Design the centre pole of a woofer's magnet system. Its front face is the datum and lies level with the front of a 5 mm top plate. Behind that come a 15 mm ferrite ring and a 5 mm back plate with a 20 mm bore, to which the pole must be fixed for good. The top plate's bore is 27.3 mm, and a coil former of 25.5 mm inner diameter moves over the pole without touching. The gap should carry about 1 T. A tweeter's post stands on the front face, held by one central M4 screw that enters 7 mm. The tweeter's two leads pass right through, in a 3.5 mm hole 6.8 mm off centre. Indoor use, 20,000 a year.

The pole carries the flux, so it is solid mild steel, turned from bar. At 24.9 mm it leaves 0.3 mm a side inside the former and a 1.2 mm magnetic gap. The gap's flux, 1 T over 410 mm², comes to about 0.9 T in the pole; leakage adds to that and may bring its rear end near saturation.

The body is 20 mm long, the top plate plus the ferrite. Behind it a 19.8 mm spigot enters the back plate. Its end is upset to a head 22 mm across and 1 mm thick, which clamps the plate against the pole's shoulder without a screw. Pole and spigot are turned in one chucking, so they run true.

The M4 thread is 9 mm deep in a 12 mm drilling, which leaves room below the screw. The lead hole keeps 3 mm of steel to the thread and 1.35 mm to the spigot's outside. A 0.5 mm chamfer guides the coil on. Zinc keeps off rust.

The model, in FreeCAD:

```python
"""Pole core. z = 0 is its front, level with the top plate. The spigot's end is upset over the back plate."""

import FreeCAD as App
import Part
from FreeCAD import Vector

FERRITE_T = 15
TOP_T = 5
BACK_T = 5
POLE_D, SPIGOT_D, SPIGOT_PLAY, WIRE_HOLE, WIRE_X = 24.9, 20, 0.2, 3.5, 6.8
STAKE_D, STAKE_H = 22, 1
POLE_TAP, M4_CORE, POLE_TAP_DEPTH, POLE_DRILL_DEPTH, POLE_CHAMFER = 4, 3.3, 9, 12, 0.5
POLE_L = TOP_T + FERRITE_T
STAKE_STOCK = round(STAKE_H * (STAKE_D / (SPIGOT_D - SPIGOT_PLAY)) ** 2, 2)
staked = True

end_d, end_h = (STAKE_D, STAKE_H) if staked else (SPIGOT_D - SPIGOT_PLAY, STAKE_STOCK)

pole = Part.makeCone(POLE_D / 2 - POLE_CHAMFER, POLE_D / 2, POLE_CHAMFER)
pole = pole.multiFuse([
    Part.makeCylinder(POLE_D / 2, POLE_L - POLE_CHAMFER, Vector(0, 0, POLE_CHAMFER)),
    Part.makeCylinder((SPIGOT_D - SPIGOT_PLAY) / 2, BACK_T, Vector(0, 0, POLE_L)),
    Part.makeCylinder(end_d / 2, end_h, Vector(0, 0, POLE_L + BACK_T)),
]).removeSplitter()

pole = pole.cut(Part.makeCylinder(POLE_TAP / 2, POLE_TAP_DEPTH))
pole = pole.cut(Part.makeCylinder(M4_CORE / 2, POLE_DRILL_DEPTH))

# the tweeter's leads pass here
pole = pole.cut(Part.makeCylinder(WIRE_HOLE / 2, POLE_L + BACK_T + end_h + 2, Vector(WIRE_X, 0, -1)))

result = pole
Part.show(result)
```
